This is the closed right-hand wall of the cartridge chamber in an oil mist collector; 60 are needed a year. Measured from the wall's foot, it closes a height of 1,365 mm. It stands between a flat front wall and a flat rear wall whose inner faces are 1,394 apart, and whose side edges end flush with its outer face. Both must join it oil-tight, as must a deck at the foot and a flange at the top. Horizontal stiffening angles cross its inside at 457 and 907 above the foot, and a ledge 1,000 long at 1,293 pulls it upward with 3,600 N, 63 from its inner face. The chamber is wet with oil and can fall 4.7 kPa below the hall's pressure.

The wall needs stiffness against suction and a sound landing for two long corner welds. I cut it from 3 mm S235 and fold it to a channel, 1,394 over the returns and 1,365 high.

The angles leave about 450 mm of free height. Taken as a strip fixed at both ends, the sheet sees 0.0047 x 450² / 12 = 79 N mm per mm of width. Divided by 3² / 6 = 1.5 mm², that is 53 N/mm². The ledge's pull adds 3,600 x 63 / 1,000 = 227 N mm per mm, at most 151 N/mm², so the sum stays under the 235 of S235.

The returns are 40 deep. With an inside bend radius of 3, each keeps 34 mm flat against the front or rear wall, so those walls stay plain sheets and the corner needs no separate angle. The panel has no openings. It is powder coated with the welded module.

CAD program (FreeCAD, mm):

```python
"""Middle right."""

import FreeCAD as App
import Part
from FreeCAD import Vector

WIDTH = 1400
WALL = 3
RETURN = 40
HALF = WIDTH / 2
INNER = HALF - WALL
MIDDLE_H = 1365


def rounded(x, half, r):
    """A block from x on, half wide to each side, its two upright edges at x rounded to r."""
    block = Part.makeBox(RETURN, 2 * half, MIDDLE_H, Vector(x, -half, 0))
    edges = [
        e for e in block.Edges
        if abs(e.CenterOfMass.x - x) < 0.01 and abs(e.CenterOfMass.z - MIDDLE_H / 2) < 0.01
    ]
    return block.makeFillet(r, edges)


outside = rounded(0, INNER, 2 * WALL)
inside = rounded(WALL, INNER - WALL, WALL)

result = outside.cut(inside)
Part.show(result)
```
